Behind a mower's right front wheel this guard keeps feet and hands away from the blades, which reach 175 mm out from the centre line. The blades run 20 to 100 mm up, as the cut is set, inside the wall of their deck, which stands 180 mm out and ends 5 mm below them. Positions count back from the front axle, out from the centre line and up from the lawn. Two lugs of the shell, from 85 to 89 mm up, have holes for 3.9 x 13 mm thread-forming screws at 186 back, 195 out and at about 307 back, 191 out. The shell's edge runs 106 mm up. A comb that cleans the tyre needs a screw point at 169 back, 202 out, with its lug also ending at 89 up, and room for its teeth to point forward. The tyre has a radius of 117 mm. A rear guard adjoins at 352 back, its lower edge 68 up. People will lift the 14 kg mower here, with 70 N on each side. 30,000 a year.

A guard low on the side gets knocked by kerbs and pulled by hands. PP bends and springs back where stiffer plastics crack.

The outer face stands 223 mm out, which puts 48 mm between it and the blades. It reaches from 59 to 104.5 mm up and leaves 1.5 mm to the shell. Blades set lower than 59 mm run below its edge. At every cut a hand or toe can pass under this edge, and the deck's wall, which ends 15 to 95 mm up, stops only what stands higher than that. What slips under the wall too and rises 5 mm meets the blades, so from below the guard misses its need. The mower must carry a warning not to reach or step under it while the blades turn, and a foot probe must be tried under the guard with the blades at 100 mm; if it meets them, the guard's edge must come lower. Near the rear the lower edge steps up and meets the next guard at 68 mm.

The wall is 3 mm thick, with its top turned inward. Three bosses hang from this top and end at 89 mm. Two stand on the shell's lugs and are screwed from below, so no screw shows. They stand 120 mm apart, so a hand that grips beside one of them hangs nearly all of its 70 N on that one when the mower is lifted. The hand pulls at the wall, some 25 mm outside the screws, and a boss's rim bears only 4 mm inside them, so the screw is pulled with 70 x (25 + 4) / 4, about 510 N. Its 5 mm of full thread in PP holds about 900 N. The boss, with a section modulus of 49 mm³, bends with 70 x 25 / 49 = 36 MPa, where PP yields at about 30, so the screw holds but the boss doesn't. Each of the two needs a rib to the outer wall, 1.8 mm thick and as deep as the boss, 15 mm. At the boss's edge, 21 mm from the hand's pull, the rib alone has 1.8 x 15² / 6 = 68 mm³ and bends with 70 x 21 / 68 = 22 MPa, which holds. The third holds the comb.

The front end is cut open for the comb's teeth. Below, a hollow foot carries the guard forward to 122 mm behind the axle, still clear of the tyre.

CAD program (CadQuery, mm):

```python
"""Right guard."""

import math
import cadquery as cq


def sin(a):
    return math.sin(math.radians(a))


def cos(a):
    return math.cos(math.radians(a))


def tan(a):
    return math.tan(math.radians(a))


def polar(r, a, x=0, y=0):
    return (x + r * cos(a), y + r * sin(a))


def both(half):
    """A closed outline from its left half, given from front to rear."""
    return [*half, *((p[0], -p[1], *p[2:]) for p in half[::-1] if p[1])]


def outline(corners, z=0, grow=0):
    """A closed wire through corners (x, y, radius), grown outward by grow."""
    spots = [cq.Vector(c[0], c[1], z) for c in corners]
    turn = math.copysign(1, sum(a.cross(b).z for a, b in zip(spots, spots[1:] + spots[:1])))
    bends = []
    for k, corner in enumerate(corners):
        u = (spots[k] - spots[k - 1]).normalized()
        v = (spots[(k + 1) % len(spots)] - spots[k]).normalized()
        tip = spots[k] + cq.Vector(u.y + v.y, -u.x - v.x, 0) * (turn * grow / (1 + u.dot(v)))
        if len(corner) < 3 or not corner[2]:
            bends.append([tip])
            continue
        half = math.atan2(u.cross(v).z, u.dot(v)) / 2
        room = min(
            (spots[k] - spots[i]).Length * (0.48 if len(corners[i]) > 2 and corners[i][2] else 0.9)
            for i in (k - 1, (k + 1) % len(spots))
        )
        r = max(min(corner[2], room / abs(math.tan(half))) + grow * turn * math.copysign(1, half), 0.3)
        leg = r * abs(math.tan(half))
        bends.append([tip - u * leg, tip + (v - u).normalized() * (r / math.cos(half) - r), tip + v * leg])
    edges = []
    for bend, after in zip(bends, bends[1:] + bends[:1]):
        if len(bend) == 3:
            edges.append(cq.Edge.makeThreePointArc(*bend))
        edges.append(cq.Edge.makeLine(bend[-1], after[0]))
    return cq.Wire.assembleEdges(edges)


def tiers(corners, *levels):
    """A drafted solid: the outline at each level (z, grow), joined by straight walls."""
    return cq.Workplane(obj=cq.Solid.makeLoft([outline(corners, z, grow) for z, grow in levels], True))


def drafted(corners, z0, z1, grow=0, draft=1):
    """A prism that is largest at z0 and narrows toward z1."""
    return tiers(corners, (z0, grow), (z1, grow - abs(z1 - z0) * tan(draft)))


def turned(profile, x=0, y=0):
    """A solid of revolution about Z through (x, y); the profile's corners are (r, z)."""
    return cq.Workplane("XZ", origin=(x, y, 0)).polyline(profile).close().revolve(360, (0, 0, 0), (0, 1, 0))


BOSS = 8
PILOT = 3.1


def boss(x, y, tip, root, d=BOSS):
    """A screw boss, d across at its tip."""
    return turned([(0, tip), (d / 2, tip), (d / 2 + abs(root - tip) * tan(0.6), root), (0, root)], x, y)


def pilot(x, y, mouth, end, d=PILOT):
    """A cored pilot hole with a lead-in."""
    way = math.copysign(0.5, end - mouth)
    return turned(
        [
            (0, mouth - way),
            (d / 2 + 0.6, mouth - way),
            (d / 2 + 0.05, mouth + way),
            (d / 2 + 0.05 - abs(end - mouth) * tan(0.5), end),
            (0, end),
        ],
        x,
        y,
    )


SKIRT = (186, -262, -463)


def tail_bow(sizes, z=0, grow=0):
    half, start, end = sizes[0] + grow, sizes[1], sizes[2] - grow
    return cq.Edge.makeBezier(
        [
            cq.Vector(start, half, z),
            cq.Vector(start + (end - start) * 0.62, half, z),
            cq.Vector(end, half * 0.6, z),
            cq.Vector(end, 0, z),
        ]
    )


def on_tail(sizes, share):
    """(x, y, outward heading) at a share of the way round the left half of a tail."""
    bow = tail_bow(sizes)
    spot, way = bow.positionAt(share), bow.tangentAt(share)
    return (spot.x, spot.y, math.degrees(math.atan2(-way.x, way.y)))


def tail_plan(sizes, front, z, grow):
    """Straight sides from front, and a full round tail."""
    bow = tail_bow(sizes, z, grow)
    a = bow.positionAt(0)
    ends = [cq.Vector(a.x, -a.y, z), cq.Vector(front, -a.y, z), cq.Vector(front, a.y, z), a]
    sides = [cq.Edge.makeLine(p, q) for p, q in zip(ends, ends[1:])]
    return cq.Wire.assembleEdges([bow, bow.mirror("XZ"), *sides])


def tail_body(sizes, front, *levels):
    return cq.Workplane(obj=cq.Solid.makeLoft([tail_plan(sizes, front, z, grow) for z, grow in levels], True))


GUARD_LUGS = [(-186, SKIRT[0], 90), *(on_tail(SKIRT, share) for share in (0.14, 0.42, 0.62))]  # x, y on the skirt, heading
LUG_REACH, LUG_Z, LUG_T, LEG = 9, 85, 4, 20  # leg: half width at its root


def lug_screws(lugs=GUARD_LUGS):
    return [polar(LUG_REACH, a, x, y) for x, y, a in lugs]


GUARD = (223, -232, -477)
GUARD_FRONT = both([(-141, 212), (-166, 226), (-166, 250), (-520, 250)])
GUARD_Z, GUARD_SEAM, GUARD_WALL, TAIL_GUARD_Z = (59, 104.5), -352, 3, 68
GUARD_STEP = [(GUARD_SEAM + 0.4, TAIL_GUARD_Z), (-316, TAIL_GUARD_Z + 4), (-302, GUARD_Z[0] - 1)]  # in the lower edge
GUARD_FOOT = [(-122, 204), (-122, 219, 3), (-138, 225, 10), (-190, 223.5), (-190, 204)]
COMB_AT = (-159, 202)
COMB_SCREW = 10


def guard_body(depth=0):
    low, top = GUARD_Z
    band = tail_body(GUARD, -130, (low - depth, -depth), (top - 2.5 - depth * 0.6, -0.8 - depth), (top - depth, -8 - depth))
    return band.intersect(drafted(GUARD_FRONT, low - 5, top + 5, -depth))


def lug_window(x, y, a):
    return (
        cq.Workplane("XY", origin=(0, 0, 95))
        .polyline([(-14, LEG + 3), (2.4, LEG + 1), (2.4, -LEG - 1), (-14, -LEG - 3 - 16 * (a > 105))])
        .close()
        .extrude(15)
        .edges("|Z and >X")
        .fillet(1)
        .rotate((0, 0, 0), (0, 0, 1), a)
        .translate((x, y, 0))
    )


def guard_band():
    band = (
        guard_body()
        .cut(guard_body(GUARD_WALL), clean=False)
        .cut(tail_body(SKIRT, -100, (40, -3.6), (110, -4)), clean=False)
    )
    for lug in GUARD_LUGS:
        band = band.cut(lug_window(*lug), clean=False)
    return band


def guard_foot():
    low = GUARD_Z[0]
    return (
        tiers(GUARD_FOOT, (low, 0), (low + 11, -0.3))
        .cut(tiers(GUARD_FOOT, (low - 1, -2.6), (low + 8.5, -2.9)), clean=False)
        .cut(guard_body(1), clean=False)
        .cut(cq.Workplane("XY").box(100, 21, 50, centered=False).translate((-200, 190, 40)), clean=False)
    )


def comb_opening():
    return drafted([(-150, 140), (-130, 140), (-130, 209.6), (-150, 209.6)], GUARD_Z[1] - GUARD_WALL, 40, 0, -3)


def make_left_guard():
    side = (
        cq.Workplane("XZ", origin=(0, 250, 0))
        .polyline([(-100, 40), (-100, 120), (GUARD_SEAM + 0.4, 120), *GUARD_STEP, (GUARD_STEP[2][0], 40)])
        .close()
        .extrude(150)
    )
    guard = (
        guard_band()
        .intersect(side, clean=False)
        .union(guard_foot(), clean=False)
        .cut(comb_opening(), clean=False)
    )
    tip = LUG_Z + LUG_T
    spots = lug_screws(GUARD_LUGS[:2]) + [(COMB_AT[0] - COMB_SCREW, COMB_AT[1])]
    for x, y in spots:
        guard = guard.union(boss(x, y, tip, GUARD_Z[1] - 2), clean=False)
    for x, y in spots:
        guard = guard.cut(pilot(x, y, tip, GUARD_Z[1] - 2.5), clean=False)
    return guard


result = make_left_guard().mirror("XZ")
```
